- The shaft on which the front and rear bodies of a rover roll against each other, 20° each way, with the cables passing through it.
- Datum: the rear body's machined wall face, z = 0, with z forward.
- Wall: 112 mm bore, at least 8 mm deep; eight M8 bolts come from behind on a 136 mm circle.
- Two taper roller bearings, 60 mm bore, 23 wide, at z = 32 to 55 and 110 to 133. An M60 × 2 locknut, 11 mm thick, sets their preload at the front one.
- Lip seals: 70 mm bore at z = 20 to 30, 55 mm bore at z = 149 to 159.
- The bearing housing's flange begins at z = 19.
- Eight cables in a bundle 39 mm across, held in rubber.
- Load: 850 N m bending at the rear bearing.
- Mud and water outside. Three a year.

The cables set the bore: a 39 mm bundle in rubber needs 44 mm. That leaves an 8 mm wall at the 60 mm bearing seats, where 850 N m gives 56 MPa, low for C45.

It is turned from both ends in one piece with its 154 mm flange. The flange is 13 mm thick, enough thread for the M8 bolts, and stops 6 mm short of the housing. A 6 mm spigot of 111.9 mm centres it in the wall.

The rear bearing ring is pressed against the 70 mm collar, which is also the first seal's track. The front ring must slide when the nut sets the preload, so its seat is ground to 59.98 mm. Between the seats the shaft drops to 59 mm, so each ring touches only its own seat. The 55 mm nose lets the nut pass and carries the front seal. Seats and seal tracks are ground.

The model, in CadQuery:

```python
"""Pivot spindle, z forward; the rear body's wall face is at z = -16 here, so the brief's z is 16 more."""

import math
import cadquery as cq

AXLE_Y = 355
TUB_IN = -340
FACING = 1
PRESS = 0.012
SLIDE = 0.02
PIVOT_FACE = AXLE_Y + TUB_IN + FACING
PIVOT_FLANGE, PIVOT_T, PIVOT_SEAT, PIVOT_PLAY = 154, 13, 112, 0.1
PIVOT_BOLTS = (136, 8, 22.5)  # circle diameter, count, start angle
PIVOT_BEARING = (60, 95, 23, 17.5)  # ISO 355 32012
PIVOT_CUPS = (39, 94)
PIVOT_SEAL = (70, 100, 10)
PIVOT_NUT = (60, 80, 11)
NOSE_SEAL = (55, *PIVOT_SEAL[1:])
PIVOT_BORE = 44
SPINDLE_THREAD_END = 131
SPINDLE_END = 146
SPINDLE_PILOT = 6


def relief(thread, pitch):
    """Diameter and width of the groove that a thread runs out in."""
    return thread - 1.6 * pitch, 2 * pitch


def waist(first, second, z0, z1):
    """A shaft is relieved between two seats, so that each cone bears on its own seat only."""
    d, ramp = round(first) - 1, math.copysign(2, z1 - z0)
    return [(first, z0), (d, z0 + ramp), (d, z1 - ramp), (second, z1)]


def corner(d, z):
    """Picks the circular edge of diameter d at height z."""
    return lambda e: e.geomType() == "CIRCLE" and abs(e.radius() - d / 2) < 1e-3 and abs(e.Center().z - z) < 1e-3


PIVOT_JOURNAL = PIVOT_BEARING[0] + PRESS
PIVOT_SPIGOT = PIVOT_SEAT - PIVOT_PLAY
PIVOT_SLIDING_SEAT = PIVOT_BEARING[0] - SLIDE
PIVOT_CONES = (PIVOT_CUPS[0] - PIVOT_BEARING[2], PIVOT_CUPS[1] + PIVOT_BEARING[2])
FLANGE_GAP, SPINDLE_START = PIVOT_FACE - PIVOT_T, -PIVOT_FACE - SPINDLE_PILOT
SPINDLE_RELIEF_Z = PIVOT_CONES[1] - 3

# Corners (diameter, z)
SPINDLE_REAR = [(PIVOT_SPIGOT - 2, SPINDLE_START), (PIVOT_SPIGOT, SPINDLE_START + 1), (PIVOT_SPIGOT, -PIVOT_FACE), (PIVOT_FLANGE - 1, -PIVOT_FACE), (PIVOT_FLANGE, 0.5 - PIVOT_FACE)]
SPINDLE_NOSE = [(NOSE_SEAL[0] - 2, SPINDLE_END), (NOSE_SEAL[0], SPINDLE_END - 2), (NOSE_SEAL[0], SPINDLE_THREAD_END), (PIVOT_NUT[0] - 3, SPINDLE_THREAD_END),
                (PIVOT_NUT[0], SPINDLE_THREAD_END - 1.5), (PIVOT_NUT[0], SPINDLE_RELIEF_Z + 4), (PIVOT_SLIDING_SEAT, SPINDLE_RELIEF_Z)]
SPINDLE_WAIST = waist(PIVOT_SLIDING_SEAT, PIVOT_JOURNAL, *PIVOT_CUPS[::-1])
SPINDLE_ROOT = [(PIVOT_JOURNAL, PIVOT_CONES[0]), (PIVOT_SEAL[0] - 1.5, PIVOT_CONES[0]), (PIVOT_SEAL[0], PIVOT_CONES[0] - 1.5), (PIVOT_SEAL[0], -FLANGE_GAP),
                (PIVOT_FLANGE - 1, -FLANGE_GAP), (PIVOT_FLANGE, -FLANGE_GAP - 0.5)]
SPINDLE_MOUTHS = [[(PIVOT_BORE + 4, z), (PIVOT_BORE, z + 2 * way)] for z, way in ((SPINDLE_START, 1), (SPINDLE_END, -1))]

profile = [*SPINDLE_REAR, *(SPINDLE_NOSE + SPINDLE_WAIST + SPINDLE_ROOT)[::-1], *SPINDLE_MOUTHS[1], *SPINDLE_MOUTHS[0][::-1]]
spindle = (
    cq.Workplane("XZ")
    .polyline([(d / 2, z) for d, z in profile])
    .close()
    .revolve(360, (0, 0), (0, 1))
)
spindle = spindle.edges().filter(corner(NOSE_SEAL[0], SPINDLE_THREAD_END)).fillet(0.8)
spindle = spindle.edges().filter(corner(PIVOT_JOURNAL, PIVOT_CONES[0])).fillet(0.8)
spindle = spindle.edges().filter(corner(PIVOT_SEAL[0], -FLANGE_GAP)).fillet(2)

root, width = relief(PIVOT_NUT[0], 2)
groove = (
    cq.Workplane("XY", origin=(0, 0, SPINDLE_RELIEF_Z))
    .circle((PIVOT_JOURNAL + 1) / 2)
    .circle(root / 2)
    .extrude(width)
)

bolt_circle, bolt_count, bolt_start = PIVOT_BOLTS
bolt_holes = (
    cq.Workplane("XY", origin=(0, 0, -PIVOT_FACE))
    .polarArray(bolt_circle / 2, bolt_start, 360, bolt_count)
    .circle(8 / 2)
    .extrude(PIVOT_T)
)

result = spindle.cut(groove).cut(bolt_holes)
```
